A small indoor robot has two driven wheels. Each wheel's axle runs in two 6001 bearings (12 x 28 x 8 mm) in a metal block, and something must keep them there.

- The bearings fill a 28 mm bore, 16 mm deep, so the outer one ends flush with the block's face.
- Hold the outer ring only. The inner ring turns, and so does a 16.5 mm sleeve that runs out from it.
- The block offers three M3 threads, 5.5 mm deep, at 18 mm from the axle, at 90°, 210° and 330°; 90° is up.
- A deck lies 25 mm above the axle.
- The wheel turns 11 mm from the block's face, within a recess 62 mm across.
- Outward pull on the wheel, in a skid or a knock: 200 N.
- The bearings have their own shields.
- 20 a year.

All this piece does is stop an outer ring from walking out, so a flat ring is enough. It is laser-cut from 2 mm 5052 sheet and tumbled to take off the burr; turning would gain nothing, as no edge locates anything.

The 24 mm bore laps the 28 mm bearing by 2 mm all round. It clears the turning sleeve by (24 - 16.5) / 2 = 3.75 mm. The outside is 45 mm: that leaves 2.8 mm of metal beyond the 3.4 mm screw holes, and 2.5 mm up to the deck.

The 200 N pull shares out to 67 N a screw, which M3 carries easily. With button heads of 1.65 mm, cover and screws stand 3.65 mm off the block, so the wheel has over 7 mm to spare. The holes' 0.4 mm of play does no harm, since the bore in the block centres the bearings.

CAD program (OpenSCAD, mm):

```openscad
// Bearing cover.

$fn = 96;

CLEAR_3 = 3.4;
SHOULDER_D = 24;
COVER_D = 45;
COVER_T = 2;
COVER_SCREW_R = 18;
COVER_SCREWS = [for (a = [90, 210, 330]) COVER_SCREW_R * [cos(a), sin(a)]];
eps = 0.01;

module hole(d) {
    translate([0, 0, -eps])
        cylinder(d = d, h = COVER_T + 2 * eps);
}

module cover() {
    difference() {
        cylinder(d = COVER_D, h = COVER_T);
        hole(SHOULDER_D);
        for (p = COVER_SCREWS)
            translate(p) hole(CLEAR_3);
    }
}

cover();
```
